A sensor on the back of a knitted glove notices when the hand makes a fist. You design its floor.

Datum: middle of the floor's top face, x toward the fingertips. A slider runs along x with its axis 4.9 mm up: a shoe 5 long, 8 wide and 5.6 high, and a 4 mm rod ahead of it. At the open hand the shoe's middle is at x = -6.15, and it must stop after 8 mm. A spring 5.7 mm across surrounds the rod. A magnetic switch, 3 x 4 x 1.5 mm, lies flat at x = -4.95. A hood, 20 x 14 mm outside and 17.6 x 11.6 inside, comes down over everything, with an open notch 4.5 mm wide for the rod.

The rod's far end, at about x = 26, is pinned to an anchor, whose rearmost stitches hold the knit at about x = 21. The knit in between has to stretch freely, by at least 3 mm. Spring forces stay below 1.5 N.

If the whole floor were glued down, it would lock the very knit whose stretch we measure. So only a heel at the rear, 7 mm long, is glued to the glove. It stands 1.6 mm proud at the back and 0.5 at its front, and ahead of it the knit slides under the plate.

On top, two guides run 8.5 mm apart and leave the shoe 0.25 mm a side. At x = 4.35 they close to 6.2 mm. That stops the 8 mm wide shoe after 8 mm of travel, and the spring still passes. Their outer faces sit 0.15 mm inside the hood and locate it.

A rail 1.9 mm high carries the shoe, and two cheeks of the same height hold the switch sideways and carry the shoe across it. A small upright fills the hood's notch below the rod.

The plate is 1.2 mm thick and reaches 1 mm beyond the hood all round, as a ledge for welding it on. It is moulded in ABS in a plain two-plate mould.

The model, in CadQuery:

```python
"""Sensor base. z = 0 is the top of its plate; the slider's shoe runs on the rail, between two guides that stop it at the fist and also locate the hood. Ahead of the heel the knit slides under it."""

import cadquery as cq

PLAY = 0.25
SENSOR_L = 20
SENSOR_W = 14
SENSOR_WALL = 1.2
ROD_D = 4
ROD_Z = 4.9
ROD_TRAVEL = 8
HEEL_L, HEEL_H = 7, (1.6, 0.5)  # only the base's heel is glued, so that 25 mm of knit stretch between it and the anchor's stitches
SHOE_L = 5
SHOE_W = 8
SHOE_H = 5.6
SHOE_X = SENSOR_WALL + (SHOE_L - SENSOR_L) / 2 + 0.15  # at the open hand
SPRING_D = 5.7
HALL_L = 3
HALL_W = 4
HALL_TRIP = 1.2  # 19 mT at the open hand (on from 4), none after this stroke (off under 1), and reversed beyond it
HALL_X = SHOE_X + HALL_TRIP
LOW = (True, True, False)

front, rear, flank = SENSOR_L / 2 - SENSOR_WALL - 0.15, SHOE_X, SENSOR_W / 2 - SENSOR_WALL - 0.15
rail_from, rail_h, heel = HALL_X + HALL_L / 2 + 0.1, ROD_Z - SHOE_H / 2 - 0.2, -SENSOR_L / 2 - 1

profile = (
    cq.Workplane("XZ")
    .polyline([
        (heel, 0),
        (heel, -SENSOR_WALL - HEEL_H[0]),
        (heel + HEEL_L, -SENSOR_WALL - HEEL_H[1]),
        (heel + HEEL_L, -SENSOR_WALL),
        (-heel, -SENSOR_WALL),
        (-heel, 0),
    ])
    .close()
    .extrude(SENSOR_W, both=True)
)
base = (
    cq.Workplane("XY", origin=(0, 0, -SENSOR_WALL - HEEL_H[0]))
    .box(SENSOR_L + 2, SENSOR_W + 2, SENSOR_WALL + HEEL_H[0], centered=LOW)
    .edges("|Z")
    .fillet(3)
    .intersect(profile)
)

notch = cq.Workplane("XY", origin=(SENSOR_L / 2 - SENSOR_WALL / 2, 0, 0)).box(
    SENSOR_WALL, ROD_D + 0.2, ROD_Z - ROD_D / 2 - PLAY, centered=LOW
)  # closes the hood's notch
rail = cq.Workplane("XY", origin=(rail_from, 0, 0)).box(
    front - rail_from - 0.5, SENSOR_WALL, rail_h, centered=(False, True, False)
)

stop, side, neck = SHOE_X + SHOE_L / 2 + ROD_TRAVEL, SHOE_W / 2 + PLAY, SPRING_D / 2 + PLAY
plan = (
    cq.Sketch()
    .polygon([
        (rear, side),
        (stop, side),
        (stop, neck),
        (front, neck),
        (front, flank),
        (rear, flank),
        (rear, side),
    ])
    .vertices(">X")
    .fillet(0.7)
    .reset()
)
guide = cq.Workplane("XY").placeSketch(plan).extrude(ROD_Z, taper=1)
cheek = cq.Workplane("XY", origin=(HALL_X, (HALL_W + SENSOR_WALL) / 2 + 0.1, 0)).box(
    HALL_L, SENSOR_WALL, rail_h, centered=LOW
)  # two cheeks locate the Hall switch and carry the shoe over it

result = (
    base.union(notch)
    .union(rail)
    .union(guide)
    .union(guide.mirror("XZ"))
    .union(cheek)
    .union(cheek.mirror("XZ"))
)
```
